A camera head tilts between two uprights. A small reducer turns it against one; a plain pivot with the same face is held by the other. One design must serve both.

Datum: the tilt axis, and the upright's inner face.

- Reducer or pivot: end 35 mm in diameter, standing 2 mm past the inner face, with six M3 threads on a 24 mm circle. Screws of M3 x 8 may enter it by 5 mm.
- Base plate: 62 mm below the axis. Its M5 screws come up at ±42 mm fore and aft, 7 mm from the inner face, and reach 11 mm high.
- Two cables, 3 × 6 mm together, come up through an 8 mm hole, 5.5 mm from the inner face. They must enter the reducer's hollow centre from outside, under a removable lid.
- Head: its floor overhangs the upright by 7 mm, 48 mm above the axis, and tilts 45° each way.
- Load: 10 N m about the axis, and 28 N m at the drive's peak; 138 N sideways on the pair.
- Outdoors; 40 a year.

The cables, not the load, make this part 14 mm thick. A 7.5 mm bore runs up from the foot in mid-thickness, with 3.25 mm of metal on each side, but only 1.25 mm behind the lid's recess, and still overlaps the hole below by 6.25 mm. It opens into a round pocket, 54 mm wide, where the cables bend over and enter a 14 mm hole on the tilt axis. A 74 mm recess, 2 mm deep, takes the lid on three M3 screws. With bare joints at the lid and the foot, rain would creep in and run down the cables. The foot is therefore bedded in neutral-cure silicone sealant, and the lid, which has to come off again, lies on a 0.5 mm rubber gasket. It stands about 0.5 mm proud, as a recess deeper by that much would leave only 0.75 mm of metal over the bore.

A 35.03 mm recess, 2 mm deep, centres the reducer or the pivot. Between recess and pocket a 3 mm web stays for the six M3 screws, which leaves them their 5 mm of thread. At the drive's peak each must hold 28 N m / (6 × 12 mm), or 390 N, by friction. At a coefficient of 0.15 that takes 2.6 kN of preload, so they must be of class 12.9; tightened to 2 N m, they give about 3.3 kN.

Sideways load bends the foot with about 70 N × 62 mm, or 1 MPa. The outline therefore tapers freely, from 120 mm at the foot to a round top 40 mm above the axis, which the tilting head clears by 7 mm. It is milled from 6061 from both sides, with two M5 threads 13 mm deep in the foot.

The model, in build123d:

```python
"""Cheek."""

import math
from functools import cache
from types import SimpleNamespace as Sizes
from build123d import *

SLIP = 0.03  # a pilot is this much under its bore
PITCH = {2: 0.4, 2.5: 0.45, 3: 0.5, 4: 0.7, 5: 0.8, 6: 1, 8: 1.25}
CLEAR = {2: 2.4, 2.5: 2.9, 3: 3.4, 4: 4.5, 5: 5.5, 6: 6.6, 8: 9}
WRIST_PLUG = (9, 13.1, 2)
SMALL = Sizes(name="Small", link=60, boss=59, bore=53, neck=42, ring=7, out=7, rim=3.5, output=35, deep=9.5, body=42, flange=(6.5, 27), seat=32, pcd=47.5, m=2.5, n=6, turn=30, spline=(44, 3, 25), out_pcd=24, out_m=3,
              dowels=(), socket=50, hub=10, web=3, radial_m=3, radial_l=8, wave=34, nose=18, stub=14, stator=38, air=26, rotor=18, stack=(32, 40), coil=3, case=40.8, wall=(44, 50),
              bearing=(15, 24, 5), shaft=10.5, tube=(9, 7), brake=39, disc=27, code=23, pillar=17, pillar_m=2.5, leads=(16, 13), board=(41, 37), cable=2.5, plug=WRIST_PLUG, plug_at=(9, 8.3))
YOKE_Z = 718
YOKE_BASE = 10
TILT_Z = 790
YOKE_HALF = 62
CHEEK = (48, 62)
CHEEK_R = 40
CHEEK_COVER = 74
CHEEK_SCREWS = 42


def polar(radius, angle):
    return radius * math.cos(math.radians(angle)), radius * math.sin(math.radians(angle))


def circle_of(diameter, count, start=0):
    return [polar(diameter / 2, start + 360 * k / count) for k in range(count)]


def half_section(*steps):
    """The half section of a round piece, through (diameter, z) or (diameter, z, chamfer)."""
    spots = [Vector(s[0] / 2, 0, s[1]) for s in steps]
    points = []
    for k, (step, spot) in enumerate(zip(steps, spots)):
        points += [spot + (spots[i % len(spots)] - spot).normalized() * step[2] for i in (k - 1, k + 1)] if len(step) > 2 else [spot]
    return Face(Wire.make_polygon(points))


def outline(points):
    """A face through (x, y) or (x, y, radius)."""
    face = Face(Wire.make_polygon([p[:2] for p in points]))
    for x, y, radius in (p for p in points if len(p) > 2):
        face = face.fillet_2d(radius, [face.vertices().sort_by_distance((x, y, 0))[0]])
    return face if face.normal_at().Z > 0 else -face


def drill(*steps):
    """What a stepped hole takes away, from z = 0 downward."""
    return Solid.revolve(half_section((0, steps[0][1]), *steps, *([(0, steps[-1][1])] if steps[-1][0] else [])), 360, Axis.Z)


def tapped(m, depth):
    """A blind thread, with the tap drill's run-on and point."""
    core, floor = m - PITCH[m], depth + 2 * PITCH[m]
    return drill((m, 0), (m, -depth), (core, -depth), (core, -floor), (0, -floor - 0.3 * core))


def plain(diameter, depth):
    return drill((diameter, 0), (diameter, -depth))


def blind(diameter, depth):
    return drill((diameter, 0), (diameter, -depth), (0, -depth - 0.3 * diameter))


def facing(point, way):
    """A place whose z points out of the work."""
    return Location(Plane(point, z_dir=way))


def on_circle(diameter, count, z, start=0, way=1):
    return [facing((x, y, z), (0, 0, way)) for x, y in circle_of(diameter, count, start)]


CHEEK_FOOT = YOKE_Z + YOKE_BASE
CABLE_W = CHEEK[1] - 7  # where the cable runs down a cheek
CHEEK_WEB = (2, 5)
CHEEK_EDGE = 1.2
COVER_THICK = 2  # the lid lies on a gasket of 0.5, and stands proud by that
COVER_PCD = 64


@cache
def make_cheek():
    """Drawn about the tilt axis, with its inner face on z = 0."""
    thick, foot = CHEEK[1] - CHEEK[0], CHEEK_FOOT - TILT_Z
    with BuildPart() as cheek:
        with BuildSketch():
            add(outline([(-YOKE_HALF + 2, foot), (YOKE_HALF - 2, foot), (CHEEK_R - 9, CHEEK_R, CHEEK_R - 1), (9 - CHEEK_R, CHEEK_R, CHEEK_R - 1)]))
        extrude(amount=thick)
        chamfer(cheek.faces().sort_by(Axis.Z)[-1].edges().sort_by(Axis.Y)[1:], CHEEK_EDGE)
        with Locations((0, 0, thick)):
            add(drill((CHEEK_COVER, 0), (CHEEK_COVER, -COVER_THICK), (54, -COVER_THICK), (54, CHEEK_WEB[1] - thick), (14, CHEEK_WEB[1] - thick), (14, CHEEK_WEB[0] - thick),
                      (SMALL.output + SLIP, CHEEK_WEB[0] - thick), (SMALL.output + SLIP, -thick)), mode=Mode.SUBTRACT)
        with Locations(on_circle(SMALL.out_pcd, 6, CHEEK_WEB[1])):
            add(plain(CLEAR[SMALL.out_m], CHEEK_WEB[1]), mode=Mode.SUBTRACT)
        with Locations(on_circle(COVER_PCD, 3, thick - COVER_THICK, 90)):
            add(tapped(3, 7), mode=Mode.SUBTRACT)
        with Locations([facing((x, foot, thick / 2), (0, -1, 0)) for x in (CHEEK_SCREWS, -CHEEK_SCREWS)]):
            add(tapped(5, 13), mode=Mode.SUBTRACT)
        with Locations(facing((0, foot, CABLE_W - CHEEK[0]), (0, -1, 0))):  # cable way
            add(blind(7.5, -foot - 24), mode=Mode.SUBTRACT)
    return cheek.part


result = make_cheek()
```
